We need a grip between a headlight's nylon mount and the handlebar. It has to fit bars of 22.2, 25.4 and 31.8 mm and stop the mount from creeping round under a moment of about 750 N mm, wet or dry, without marking the bar.

Datum is the axis of the 25.4 mm bar. The mount offers a 90° vee whose flanks lie 14.0 mm from that axis, with a root radius of 12 mm. Its cheeks reach down to 8.8 mm above the axis and are 23.6 mm apart over their outsides; the mount is 28.5 mm round. An M4 screw's tip comes down through the middle to 14.5 mm above the axis. A rubber strap pulls the mount onto the bar with about 140 N at most. Yearly need: 30,000.

EPDM rubber grips, stands weather and spares the bar's finish. It is compression moulded to the vee's shape, because a flat sheet would have to be bent into the root.

The flanks are 1.5 mm thick and stand 12.5 mm from the datum, so a 25.4 mm bar presses 0.2 mm into them. The inner root radius is 9.5 mm, which leaves a 22.2 mm bar about 0.7 mm clear at the top; it still rests on both flanks.

The pad is 22 mm wide across the bar and ends 7.9 mm above the datum, a little below the cheeks. A 31.8 mm bar would touch the flanks at 6.4 mm, so it bears on the pad's lower edges instead. That grip needs a test. A 7 mm hole clears the screw's tip, and glue holds the pad in the vee.

CAD program (OpenSCAD, mm):

```openscad
// Bar pad.

$fn = 96;

BAR_D = 25.4;
PLAY = 0.2;
BASE_D = 28.5;
BASE_TOP = 22.3;
NUT_AF = 7;
// a 90 degree vee for bars of 22.2 to 31.8
PAD_T = 1.5;
PAD_W = 22;
PAD_FOOT = 7.9;
PAD_ROOT_R = 9.5;
SADDLE_ROOT_R = 12;
SADDLE_R = BAR_D / 2 - PLAY + PAD_T;

// The room under a 90 degree vee along the bar, whose flanks lie r from its axis.
module vee(r, root_r) {
    rotate([90, 0, 90])
        linear_extrude(2 * BASE_D, center = true)
            rotate(45)
                hull() {
                    polygon([[-r, r], [-r, -r], [r, -r]]);
                    translate([r - root_r, r - root_r])
                        circle(root_r);
                }
}

module pad() {
    difference() {
        intersection() {
            translate([0, 0, PAD_FOOT])
                linear_extrude(BASE_TOP)
                    difference() {
                        circle(BASE_D / 2 - 0.6);
                        circle(NUT_AF / 2); // clears the swivel screw's tip
                    }
            cube([BASE_D, PAD_W, 2 * (PAD_FOOT + BASE_TOP)], center = true);
            vee(SADDLE_R, SADDLE_ROOT_R);
        }
        vee(SADDLE_R - PAD_T, PAD_ROOT_R);
    }
}

pad();
```
